If the controller fails, this block must stop a robot's base joint. It stands on a flat iron lug, 70 mm wide and reaching from 179 to 227 mm from the joint's axis, with two M10 threads 46 mm apart, side by side across the radius at 205 mm. A dog on the turning part, 32 mm wide, sweeps past from 25 mm above the lug upward, out to radius 222; a disc of 171 mm radius turns inside it, with a sheet-metal apron that reaches out to 180 mm and down to 5.5 mm above the lug. Two polyurethane pads, 25 mm across and 6 mm high with M6 studs 7 mm long, meet the dog from either side, centred 38 mm above the lug. The joint must stay free for 170° each way from the point opposite. In a slow run the pads take the blow. At full speed the dog brings 650 J, and the lug and dog must survive about 30 kN; the block may be spoilt. We build 400 robots a year.

Since the block may be spoilt, it works as a fuse: it should bend before the castings break. Mild steel S235 bends a long way without cracking, and flat bar milled in two set-ups needs no tooling.

It is an upside-down T, 40 mm along the radius, 68 mm wide and 52 mm high, with a 12 mm foot and a 16 mm blade. The pads push 26 mm above the foot. The blade's full plastic moment is 40 x 16²/4 x 235 = 600 N m, so it starts to fold at about 23 kN, and hardening takes it toward 30. At that force, 780 N m over some 45 to 50° absorbs the 650 J. That is an estimate to be tested, and it holds for the softest bar only: the tensile strength of S235 may reach 510 MPa, which gives 1300 N m and 50 kN. Lug, dog and screws must be shown to stand 50 kN, not 30, before the block is made.

The blade needs room to fold that far. The head of an M10 socket screw, 16 mm across and 10 mm high, would stand 7 mm from it and stop it at about 30°, when 780 N m have absorbed only some 410 J; then the force would shoot up. So both holes are countersunk at 90° to 21 mm across, for countersunk M10 screws of class 10.9. Their heads stand at most 0.7 mm above the foot; a wider sink would break out of the foot's end, where 0.5 mm is left. Past 40° the lower edge of the far pad comes down on the head, but it is soft, and need give only 2 to 3 mm by 50°. A countersunk head is sure to carry only 80% of what its thread does, some 48 kN, and the proof at 50 kN must reckon with that.

The forces above also hold only while the push stays 26 mm above the foot. As drawn it doesn't: once the blade leans, the dog's lower edge does the pushing, 13 mm above the foot, and the forces double, to some 60 kN with the softest bar and 100 kN with the strongest. Before the block is made, the dog's underside must be raised from 25 to 38 mm above the lug. It then meets only the upper half of each pad, which must be tried in a slow run.

Blade and pad together are 14 mm to each side, which leaves the joint about 171° each way. One M6 thread runs right through the blade and takes both studs. Two countersunk 11 mm holes in the foot take the screws. A bent blade leans over one of them, so it must be sawn off before the block can be changed.

The model, in build123d:

```python
"""Stop block. z = 0 lies on the lug; the origin is midway between the lug's two threads, 205 mm from the joint's axis, and x points outward along the radius."""

import math
from typing import NamedTuple
from build123d import *

class Holes(NamedTuple):
    """Like holes in a face whose z points out of the metal. kind: drill, tap, ream or sink (flat bottom). over: metal above the face. fine: the pitch of a fine thread."""
    face: Plane
    spots: list
    kind: str
    d: float
    depth: float
    over: float = 0
    fine: float = 0


class Flat(NamedTuple):
    """A milled face: size is (length, width) with corners of radius r, or a diameter. hollow: the diameter within which no metal stands."""
    face: Plane
    size: tuple | float
    r: float
    stock: float
    hollow: float = 0


X, Y, Z = Vector(1, 0, 0), Vector(0, 1, 0), Vector(0, 0, 1)
UP = (Align.CENTER, Align.CENTER, Align.MIN)


def facing(origin, out, along=None):
    return Plane(origin, x_dir=along or (Y if abs(Vector(out).X) > 0.9 else X), z_dir=out)


PITCH = {3: 0.5, 4: 0.7, 5: 0.8, 6: 1, 8: 1.25, 10: 1.5, 12: 1.5, 14: 2, 16: 2}  # M12 is the fine thread of a cable gland
TAP_DRILL = {3: 2.5, 4: 3.3, 5: 4.2, 6: 5, 8: 6.8, 10: 8.5, 12: 10.5, 14: 12}
CLEAR = {3: 3.4, 4: 4.5, 5: 5.5, 6: 6.6, 8: 9, 10: 11, 14: 15.5, 16: 18}
STOP_SCREWS = [(0, 23), (0, -23)]
STOP_BLOCK, STOP_FOOT, STOP_BLADE, STOP_PAD_Z = (40, 68, 52), 12, 16, 38
STOP_PAD = (25, 6, 6, 7)  # diameter, height, stud and its length
STOP_SHOULDERS = [Flat(facing((0, side * (STOP_BLADE / 2 + 16), STOP_FOOT), Z), (STOP_BLOCK[0] + 48, 32), 8, STOP_BLOCK[2] - STOP_FOOT) for side in (1, -1)]
STOP_HOLES = Holes(facing((0, 0, STOP_FOOT), Z), STOP_SCREWS, "drill", CLEAR[10], STOP_FOOT + 1)
STOP_SINK = 21  # across the 90 degree countersinks, which keep the screws' heads out of the folding blade's way
STOP_PAD_TAP = Holes(facing((0, STOP_BLADE / 2, STOP_PAD_Z), Y), [(0, 0)], "tap", STOP_PAD[2], STOP_BLADE + 2)


def revolved(points, radius=0):
    """A solid about z from its half section (r, z); radius rounds the corners that lie off the axis."""
    with BuildPart() as solid:
        with BuildSketch(Plane.XZ) as section:
            with BuildLine():
                Polyline(*dict.fromkeys(points), close=True)
            make_face()
            if radius:
                fillet(section.vertices().filter_by(lambda v: v.X > 0.01), radius)
        revolve(axis=Axis.Z)
    return solid.part


def outline(points, radius=0):
    with BuildSketch() as sketch:
        with BuildLine():
            Polyline(*points, close=True)
        make_face()
        if radius:
            fillet(sketch.vertices(), radius)
    return sketch.sketch.face()


def oblong(x0, x1, y0, y1, radius=0):
    return outline([(x0, y0), (x1, y0), (x1, y1), (x0, y1)], radius)


def pitch(h):
    return h.fine or PITCH.get(h.d, 0)


def drill_depth(h):
    """How deep the drill's full diameter goes."""
    return h.depth + {"tap": 3 * pitch(h), "ream": 1}.get(h.kind, 0)


def drill_size(h):
    if h.kind == "tap":
        return h.d - h.fine if h.fine else TAP_DRILL[h.d]
    return round(h.d - 0.2, 1) if h.kind == "ream" else h.d


def point_length(d):
    return d / 2 * math.tan(math.radians(20))


def drill(*sets):
    for h in sets:
        r, core, deep = h.d / 2, drill_size(h) / 2, drill_depth(h)
        section = [(0, h.over), (r, h.over), (r, -h.depth)] + ([(core, -h.depth), (core, -deep)] if deep > h.depth else [])
        tool = revolved(section + [(0, -deep - (0 if h.kind == "sink" else point_length(2 * core)))])
        with Locations(*[h.face.location * Pos(x, y) for x, y in h.spots]):
            add(tool, mode=Mode.SUBTRACT)


def mill(*flats):
    for f in flats:
        shape = oblong(-f.size[0] / 2, f.size[0] / 2, -f.size[1] / 2, f.size[1] / 2, f.r) if isinstance(f.size, tuple) else Face(Wire.make_circle(f.size / 2))
        extrude(f.face * shape, f.stock, dir=f.face.z_dir, mode=Mode.SUBTRACT)


with BuildPart() as block:
    Box(*STOP_BLOCK, align=UP)
    mill(*STOP_SHOULDERS)
    drill(STOP_HOLES, STOP_PAD_TAP)
    with Locations(*[STOP_HOLES.face.location * Pos(x, y) for x, y in STOP_HOLES.spots]):
        add(revolved([(0, 0), (STOP_SINK / 2, 0), (0, -STOP_SINK / 2)]), mode=Mode.SUBTRACT)

result = block.part
```
